- Job: stiffen the front of a sweeper's 4 mm steel deck, from which the steered front wheel hangs.
- Datum: underside of the deck and the machine's centre line. One rib stands upright on each side, its middle plane 119 mm from the centre line.
- It joins the deck above, a front plate at one end and a cross beam at the other. These faces are 440 mm apart.
- The steering axis lies 291 mm behind the front plate.
- Load: 3.2 kN on the wheel at rest, doubled by bumps and shared by both ribs.
- Turning steering parts stay within 109 mm of their axis down to 104 mm below the deck. Below that they sweep wider.
- Dusty halls, indoors.
- 200 a year.

The rib is a beam 440 mm long with 3.2 kN on it at the steering axis, 291 mm from one end and 149 mm from the other. That bends it with 3,200 × 291 × 149 / 440 = 315 N·m.

A plain laser-cut strip of 6 mm S235, standing 70 mm high, has a section modulus of 6 × 70² / 6 = 4,900 mm³. The stress is 64 MPa even if the deck gives no help, well inside what mild steel takes.

At 70 mm the lower edge ends 34 mm above the level where the steering parts sweep wider, and the inner face stands 7 mm outside their narrower circle. The outline is a rectangle, so all three neighbours meet a straight edge that can be welded. It needs no holes or folds, and is coated together with the chassis.

The part in OpenSCAD (millimetres):

```openscad
// Deck rib. x = 0 is its own middle plane, 119 from the machine's centre line. y runs to the rear, and z up from the floor: the deck's underside is at z = 408.

$fn = 96;

NOSE_Y = -1180;
DECK_TOP = 412;
DECK_T = 4;
BAND_T = 4;
DECK_UNDER = DECK_TOP - DECK_T;
BEAM_Y = -736;
BEAM_T = 6;

RIB_Y = NOSE_Y + BAND_T;
RIB_Z = 338;

translate([-BEAM_T / 2, RIB_Y, RIB_Z])
    cube([BEAM_T, BEAM_Y - RIB_Y, DECK_UNDER - RIB_Z]);
```
